- Coloured shroud over the gears at the end of a toy quadcopter's arm; 400,000 a year.
- Datum: rotor axis at seam height, x outward, z up, mm.
- Stands on the pod's rim at z = 2.5. Half outline of the rim (x, y, corner radius): (-22.7, 5.9), (-17.3, 5.9, 18.8), (-4.3, 12.5, 8.2), (7.3, 11.6, 17.2), (26.9, 3.9, 5.2); mirrored in y. Inboard of x = -22.7 the arm's roof stands above the rim, up to z = 4.
- Two 3.1 mm screw bosses rise through it at x = -17.5 and 19.7 and end at z = 5.5. A cap plate is screwed down towards them. It covers x = -22 to 25.5, with a half width of 3.6 at x = -17 and 7.4 at x = 11.5. It is open at two slots of 1.6 x 5 mm (x = -11.3 and -7.8), a 5.8 mm hole round the wheel's hub and three 2.2 mm vents over the pinion.
- Two 1.4 mm pegs under the cap, at (3.5, ±3.9), need an edge to centre on.
- Clear the wheel (radius 9.65, top at z = 2.5), its 4.9 mm hub on the axis, and the pinion (4.1 mm across, x = 11.1, up to z = 4.3).
- Indoor dust, light knocks.

The trim has to look clean, keep dust off the gears and stay put without screws of its own. I mould it in coloured ABS, as an open shell with 1 mm walls that leaves the mould straight.

Its foot follows the pod's rim 0.1 mm inside it, so no edge stands proud as long as the trim sits true on the rim. The sides lean in to a narrower crown at z = 5.6. That is 0.1 mm above the bosses, so the cap lands on the trim first and clamps it.

One long window in the roof, from x = -19.4 to 21.6, lets bosses and hub through. Its ends pass the two bosses with about 0.35 mm to spare and so locate the trim lengthwise. Inward, the arm's roof stops it sooner, after 0.1 mm. Outward it can slip the whole 0.35 mm, and its tip then stands about 0.2 mm proud. So it is pushed up to the arm's roof and evened up sideways before the cap's screws are tightened. At x = 3.5 its edges lie about 0.15 mm outside the cap's pegs, which centres the cap. The cap's outline reaches past the window all round. Some dust can still fall through the cap's own slots, vents and hub hole onto the gears; the trim shields them only round the cap.

CAD program (build123d, mm):

```python
"""Pod trim."""

import math
from build123d import *

SKIN = 1.0
POD_RIM = 2.5
TRIM_BASE = [(-22.6, 5.8, 0), (-17.3, 5.8, 17), (-4.3, 12.4, 8), (7.3, 11.5, 17), (26.8, 3.8, 5)]
TRIM_CROWN = [(-22.2, 4.5, 0), (-16.5, 4.2, 12), (-2, 7.2, 12), (10, 7.8, 12), (25.8, 3.4, 4)]
TRIM_WINDOW = [(-19.4, 1.9, 1.5), (-7, 3, 0), (-1, 4.4, 4), (12, 5.4, 4), (21.6, 1.9, 1.5)]
TRIM_TOP = 5.6


def both_sides(corners, across="y"):
    """Corners of a symmetric plan from those of one half, mirrored in y or in x."""
    return [*((x, -y, r) if across == "y" else (-x, y, r) for x, y, r in corners), *reversed(corners)]


def outline(corners, z=0, inset=0):
    """A closed wire of lines and tangent arcs round corners (x, y, radius), at height z, moved inward by inset."""
    if sum(a[0] * b[1] - a[1] * b[0] for a, b in zip(corners, corners[1:] + corners[:1])) < 0:
        corners = corners[::-1]
    points, bends = [Vector(x, y, z) for x, y, _ in corners], []
    for k, point in enumerate(points):
        enter, leave = (point - points[k - 1]).normalized(), (points[(k + 1) % len(points)] - point).normalized()
        turn = math.atan2(enter.cross(leave).Z, enter.dot(leave))
        inward = Vector(0, 0, 1).cross(enter + leave).normalized()
        point += inward * (inset / math.cos(turn / 2))
        r = max(corners[k][2] - math.copysign(1, turn) * inset, 0.2) if corners[k][2] else 0
        run = r * abs(math.tan(turn / 2))
        bends.append((point - enter * run, point + inward * math.copysign(r / math.cos(turn / 2) - r, turn), point + leave * run, r))
    edges = []
    for k, (start, middle, end, r) in enumerate(bends):
        edges.append(Edge.make_line(bends[k - 1][2], start))
        if r:
            edges.append(Edge.make_three_point_arc(start, middle, end))
    return Wire(edges)


def prism(corners, z0, z1, inset=0):
    return Solid.extrude(Face(outline(corners, z0, inset)), (0, 0, z1 - z0))


def trim_body(wall=0):
    """The pod's shroud; with a wall, the room inside it."""
    base, crown = both_sides(TRIM_BASE), both_sides(TRIM_CROWN)
    return Solid.make_loft([outline(base, POD_RIM - wall, wall), outline(base, POD_RIM + 0.8 - 0.6 * wall, wall + 0.05), outline(crown, TRIM_TOP - wall, 0.4 * wall + 0.5 * bool(wall))], ruled=True)


with BuildPart() as trim:
    add(trim_body())
    add(trim_body(SKIN), mode=Mode.SUBTRACT)
    add(prism(both_sides(TRIM_WINDOW), 3, 7), mode=Mode.SUBTRACT)  # under the cap; its inner end stops on the pod's boss if the trim slips outward

result = trim.part
```
